Along the right side of a machine hood, two service doors hang under the roof edge. Design the rail they hang from; y runs rearward from the machine's front.

- Lies under the roof sheet. The roof is level only behind y = 250; the rear wall is at 2,868.5, with 4 mm of play wanted.
- Three uprights, 30 mm square, meet it from below at y = 305, 1,570 and 2,835.
- Door fixings lie on one line, 29.5 mm below the roof sheet, on the outer face.
- M4 screws at y = 352.5, 742.5, 1,132.5, 1,522.5, 1,617.5, 2,007.5, 2,397.5 and 2,787.5.
- M5 hanging studs at 547.5, 1,327.5, 1,812.5 and 2,592.5.
- Each door weighs 4.1 kg. Someone may lean on the roof edge with 500 N between uprights.
- Annual need: 200.

The fixing line sets the height. At 29.5 mm below the roof, a 30 mm tube would have the holes on its bottom edge; a 40 mm one keeps them 10.5 mm above it. So it is S235 tube, 40 x 40 x 2.

Leaning is the load that counts. With 500 N in the middle of 1,265 mm, the moment is 158 N m and the stress 158,000 / 3,475 = 45 MPa, with about 1.4 mm of bending.

A 2 mm wall is too thin for M4 threads, so eight 6 mm holes take rivet nuts. Four more 6 mm holes receive the M5 studs with 0.5 mm of play all round, enough to hook a door on by hand. All are drilled after welding, when the frame has stopped moving.

The tube runs from y = 280, clear of the roof's bend, to 2,864.5.

The part in OpenSCAD (millimetres):

```openscad
// Right door head. Its x is the machine's y, counted from the front; -y faces outward, and z = 0 is the tube's axis, 20 below the roof sheet.

$fn = 96;
eps = 0.01;

NUT_HOLE = 6;  // M4 rivet nut
TOP = 1010;
SKIN = 1.5;  // long panels are flat sheets, welded and ground flush, for a brake of 1250
ROOF = TOP - SKIN;
NOSE_L = 250;
HOOD_PLAY = 4;  // between two weldments: the hood is located by its nose alone
WALL_Y = 2870;  // back of the bulkhead
BED_END = WALL_Y - SKIN;
SILL = 40;
TUBE_WALL = 2;
DOOR_YS = [937.5, 2202.5];
DOOR_SCREW_YS = [for (k = [-1.5, -0.5, 0.5, 1.5]) k * 390];
DOOR_SCREW_Z = 979;
DOOR_STUD_YS = [-390, 390];
DOOR_STUD_HOLE = 6;

module hole(d, depth) {
    translate([0, 0, -depth])
        cylinder(d = d, h = depth + eps);
}

module rounded_rectangle(w, h, r) {
    offset(r = r)
        square([w - 2 * r, h - 2 * r], center = true);
}

// Box tube along x, w across and h high.
module tube(w, h, wall, start, end) {
    translate([start, 0, 0])
        rotate([90, 0, 90])
            linear_extrude(end - start)
                difference() {
                    rounded_rectangle(w, h, 2 * wall);
                    rounded_rectangle(w - 2 * wall, h - 2 * wall, wall);
                }
}

// Holes in the outward wall, at distances us from the middle of each door.
module door_holes(us, d) {
    for (y = DOOR_YS, u = us)
        translate([y + u, -SILL / 2, DOOR_SCREW_Z - ROOF + SILL / 2])
            rotate([90, 0, 0])
                hole(d, TUBE_WALL + SKIN);
}

DOOR_HEAD_Y = [NOSE_L + 30, BED_END - HOOD_PLAY];

difference() {
    tube(SILL, SILL, TUBE_WALL, DOOR_HEAD_Y[0], DOOR_HEAD_Y[1]);
    door_holes(DOOR_SCREW_YS, NUT_HOLE);  // rivet nuts: their holes are spotted from the covers after welding
    door_holes(DOOR_STUD_YS, DOOR_STUD_HOLE);
}
```
